- Left side of a mower's lifting deck, which carries rotor, roller and engine. Needed: 300 a year.
- Datum: the rotor's axis; x rearward, z up.
- Rotor housing: 66 mm spigot, four M8 bolts on 84 mm at 45 degrees, from outside into DIN 929 weld nuts on the plate's inner face.
- Blades sweep 125.5 mm radius at 47 m/s. The plate must cover them from the side.
- Lift pivots: 24 mm spigots at x 351.2, z 129.4 and -96.6.
- Ground roller: M8 bolt at x 149, z -110.
- Front guard: M6 bolts from outside at x -122, z 38 and x -108, z 6.
- A pin through the plate must stop the rotor during blade changes. The rotor's lugs reach 74 mm radius; the blades are hinged to them.
- Two cross tubes, 20 wide and 40 high, end on the plate at x 298 and 516, z -98.
- The head's 2 mm shell welds to the inner face. It runs from x -102, z 120 over the blades at z 135, down behind them at x 136, and back to x 288, z -112. A crossmember on top of it reaches z 150 from x 39 to 97.
- The engine needs air through this side, between rotor and engine.
- Loads: 290 N of deck weight; 0.9 kN turning with the rotor if a blade is lost.
- Wet mulch and stones.

All bearings and pivots of one side have to line up, so I put them in one flat laser-cut plate. Cross members weld to it square, and no bend can shift a hole.

- It is 4 mm S235. The loads don't set this: 900 / (4 × 66) = 3.4 MPa on the housing's hole, and 900 × 247 / (4 × 124² / 6) = 22 MPa in bending just ahead of the air opening. The 27 mm strip between the opening and the upper edge carries more. It rises at 60 degrees to the upper pivot, which pulls with 900 × 351 / 226 = 1.4 kN: 1400 / (4 × 27 × cos 60°) = 26 MPa. The pivot lies 35 mm under the point where the strip's middle line meets that of the post behind the opening, and this adds at most 1400 × 35 / (4 × 27² / 6) = 101 MPa in bending. The steel yields at 235 MPa. The thickness is for stones and for welding without much warping, and a stone test must confirm it.
- The lower edge lies 129 mm under the rotor's axis, just below the blades' sweep. Its front corner is rounded.
- The housing's hole is 66.2 mm and the pivots' 24.3, so spigots locate the parts before bolting or welding.
- Guard bolts and the pin's hole get M6 clinch nuts. A screw closes the pin's hole in work.
- The pin's hole is at x 20, z 61, 64 mm from the axis. The pin is an M6 × 35 screw, because a plain 5 mm pin can jam in the nut's thread. It stands 13 mm deep in the lugs' path, so the rotor turns only until the outermost lug lies against it. A pin 97 mm from the axis, out among the blades, would clear the lugs by 20 mm; the blades would fold back under it, and the rotor could still turn.
- The housing's four bolt holes are 10.5 mm, to take the weld nuts' collars. The usual 9 mm for M8 would keep the collars out.
- A rounded triangular opening behind the rotor admits air.
- The upper edge dips between head and upper pivot, where nothing needs support.

The model, in build123d:

```python
"""Left deck plate. The sketch's x and y are the brief's x and z, but the rotor's axis lies at (-452, 300). The inner face is z = 0."""

import math
from build123d import *

CLEAR = {3: 3.4, 4: 4.5, 5: 5.5, 6: 6.6, 8: 9, 10: 10.5}  # clearance holes, by thread
CLINCH = {4: (5.4, 7.9, 2), 5: (6.4, 8.7, 2), 6: (8.7, 11, 4)}  # self-clinching nuts: shank, body and height
DECK_T = 4
DECK_Z = 188
BED_X, BED_GAP, BED_TUBE, PAD_SIZE = -45, 198, (20, 40, 2, 3), (45, 110, 6)  # two cross tubes, with a pad at each for the engine's feet
BED_X1 = BED_X + BED_GAP / 2
BED_Z = DECK_Z - PAD_SIZE[2]
ROLLER_X = -303
ROLLER_Z = 190
ROTOR_X = -452
ROTOR_Z = 300
HOUSING_D = 66
HOUSING_PCD = 84
WELD_COLLAR = 10.5  # it centres a DIN 929 M8 weld nut in its hole
SHELL_Z = 435
SHELL_LIP = [(-554, 420), (-537, SHELL_Z)]  # it laps close under the front guard, so that nothing is thrown out between them
CROSS_X0 = -413
CROSS_X1 = -355
CROSS_Z = 450
CHEEK_BOLTS = [(-574, 338), (-560, 306)]
PLUG_AT = (-432, 361)  # a screw stops this hole for the rotor's pin, which meets the blades' lugs here
LIFT_X, LIFT_Z, LINK_Z, ARM_L, ARM_RISE = -300, 412, 186, 200, 5
PIN_X = LIFT_X + ARM_L * math.cos(math.radians(ARM_RISE))
UPPER_Z, LOWER_Z = (z + ARM_L * math.sin(math.radians(ARM_RISE)) for z in (LIFT_Z, LINK_Z))


def outline(*corners):
    """A flat shape through corners (u, v) or (u, v, radius)."""
    with BuildSketch() as shape:
        Polygon(*[c[:2] for c in corners], align=None)
        for u, v, radius in [c for c in corners if len(c) == 3]:
            fillet(shape.vertices().sort_by_distance((u, v, 0))[0], radius)
    return shape.sketch


def polar(radius, angle, centre=(0, 0)):
    return centre[0] + radius * math.cos(math.radians(angle)), centre[1] + radius * math.sin(math.radians(angle))


def ring(diameter, count, start, centre=(0, 0)):
    return [polar(diameter / 2, start + k * 360 / count, centre) for k in range(count)]


ROTOR = (ROTOR_X, ROTOR_Z)
ROLLER = (ROLLER_X, ROLLER_Z)
HOUSING_BOLTS = ring(HOUSING_PCD, 4, 45, ROTOR)
DECK_PINS = [(PIN_X, UPPER_Z), (PIN_X, LOWER_Z)]


def deck_plate(behind_post, before_post):
    """What the deck's right plate has too. The post carries the upper pivot; the corners of the top edge run forward."""
    rear, top = BED_X1 + BED_TUBE[0] + 4, BED_Z + BED_TUBE[1] + 4
    with BuildSketch() as plate:
        add(outline((CROSS_X1 + 4, CROSS_Z + 1, 3), (CROSS_X0 - 2, CROSS_Z + 1), (-430, SHELL_Z + 5), (-527, SHELL_Z + 5), *SHELL_LIP[::-1], (-566, 402), (-582, 376), (-586, 345),
                    (-598, 222, 60), (-520, 171, 90), (-280, 171), (-250, 176), (rear, 176, 4), (rear, top, 4), (BED_X1, top), *behind_post,
                    (PIN_X + 22, UPPER_Z + 22, 21), (PIN_X - 14, UPPER_Z + 22, 21), *before_post, (-333, 388), (CROSS_X1 + 4, 406)))
        with Locations(*DECK_PINS):
            Circle(12.15, mode=Mode.SUBTRACT)  # the pivot bosses
        with Locations(ROTOR):
            Circle(HOUSING_D / 2 + 0.1, mode=Mode.SUBTRACT)
        with Locations(ROLLER):
            Circle(CLEAR[8] / 2, mode=Mode.SUBTRACT)
        with Locations(*CHEEK_BOLTS):
            Circle(CLINCH[6][0] / 2, mode=Mode.SUBTRACT)
    return plate.sketch


with BuildPart() as plate:
    with BuildSketch():
        add(deck_plate([(-70, 250, 20)], [(-205, 300, 30), (-300, 300, 10), (-311, 332)]))
        add(outline((-205, 245, 12), (-96, 245, 12), (-103, 420, 6)), mode=Mode.SUBTRACT)  # the engine draws air here too
        with Locations(*HOUSING_BOLTS):
            Circle(WELD_COLLAR / 2, mode=Mode.SUBTRACT)
        with Locations(PLUG_AT):
            Circle(CLINCH[6][0] / 2, mode=Mode.SUBTRACT)
    extrude(amount=DECK_T)

result = plate.part
```
